This spool directs control oil in a small solenoid valve. All positions are from its mid-length, the same on both sides.

- Honed housing bore 12. Openings: supply P to 2.25, outlet 6.5 to 11, tank 14.5 to 19.
- At rest P is shut and both outlets drain to tank. A stroke of 2.5 either way feeds one outlet and drains the other.
- Centring washers, bore 6.3 and outside 14, rest on the housing at 22.5 and must touch the spool there too. Springs press them with 17 N, rising to 27 N.
- Push pins of diameter 4 meet the ends at 30.
- Supply 250 bar, through 4.5 mm drillings. Idle leakage should stay near 0.05 L/min.
- Filtered mineral oil, -20 to +70 °C.
- 3,000 a year.

The land edges do the work. Each inner land runs from 5.5 to 10 mm: it overlaps the supply edge by 1 mm and leaves 1 mm open to tank. After 2.5 mm of travel, one outlet has 1.5 mm open to supply. The other has 3.5 mm open towards tank, and the outer land still leaves 1.5 mm of the tank opening free.

With only 1 mm of overlap, leakage depends on the fit. The lands are 11.992 mm, a play of 0.008 mm. Grinding scatters more than that, so spools are sorted to their bores. I turn the spool from 16MnCr5, case harden it to 60 HRC and grind it, to keep the edges sharp.

The 7 mm neck leaves a ring of 75 mm², against 16 mm² in the drillings. Outer lands from 18.5 to 22.5 mm guide the spool, and their end faces meet the washers. The 6 mm stubs pass through the washers to the push pins at 30 mm. A shallow groove round each land evens out the pressure.

The part in OpenSCAD (millimetres):

```openscad
// Pilot spool.

$fn = 96;

PILOT_PLAY = 0.008;
PILOT_BORE = 12;
PILOT_SHOULDER = 22.5;
PILOT_LEAD_IN = 0.25;
PILOT_NECK = 7;
PILOT_NECK_R = 1;
PILOT_STUB = 6;
PILOT_END = 30;
PILOT_LANDS = [[5.5, 10], [18.5, PILOT_SHOULDER]];  // at rest P is shut, A and B drain
PILOT_GROOVE = [0.6, 0.3];  // width, depth
END_CHAMFER = 0.5;
eps = 0.01;

// Lengthwise section of a rod, with the spool's axis along y.
module rod(d, z0, z1) {
    translate([-d / 2, z0]) square([d, z1 - z0]);
}

module groove(d0, d1, z0, z1) {
    translate([d0 / 2, z0]) square([(d1 - d0) / 2 + eps, z1 - z0]);
}

// Cuts the corner at radius r and height z.
module bevel(r, z, c) {
    polygon([
        [r + eps, z - c - eps],
        [r + eps, z + eps],
        [r - c - eps, z + eps]
    ]);
}

module both_ends() {
    children();
    mirror([0, 1]) children();
}

module section() {
    difference() {
        union() {
            // neck and lands, with filleted roots
            offset(r = -PILOT_NECK_R) offset(delta = PILOT_NECK_R) {
                rod(PILOT_NECK, -PILOT_SHOULDER, PILOT_SHOULDER);
                both_ends()
                    for (land = PILOT_LANDS)
                        rod(PILOT_BORE - PILOT_PLAY, land[0], land[1]);
            }
            both_ends() rod(PILOT_STUB, PILOT_SHOULDER - eps, PILOT_END);
        }
        both_ends() {
            bevel(PILOT_STUB / 2, PILOT_END, END_CHAMFER);
            for (land = PILOT_LANDS)
                groove(PILOT_BORE - 2 * PILOT_GROOVE[1], PILOT_BORE,
                       (land[0] + land[1] - PILOT_GROOVE[0]) / 2,
                       (land[0] + land[1] + PILOT_GROOVE[0]) / 2);
            bevel((PILOT_BORE - PILOT_PLAY) / 2, PILOT_SHOULDER, PILOT_LEAD_IN);
        }
    }
}

rotate_extrude()
    intersection() {
        section();
        translate([0, -PILOT_END - 1]) square([PILOT_BORE, 2 * PILOT_END + 2]);
    }
```
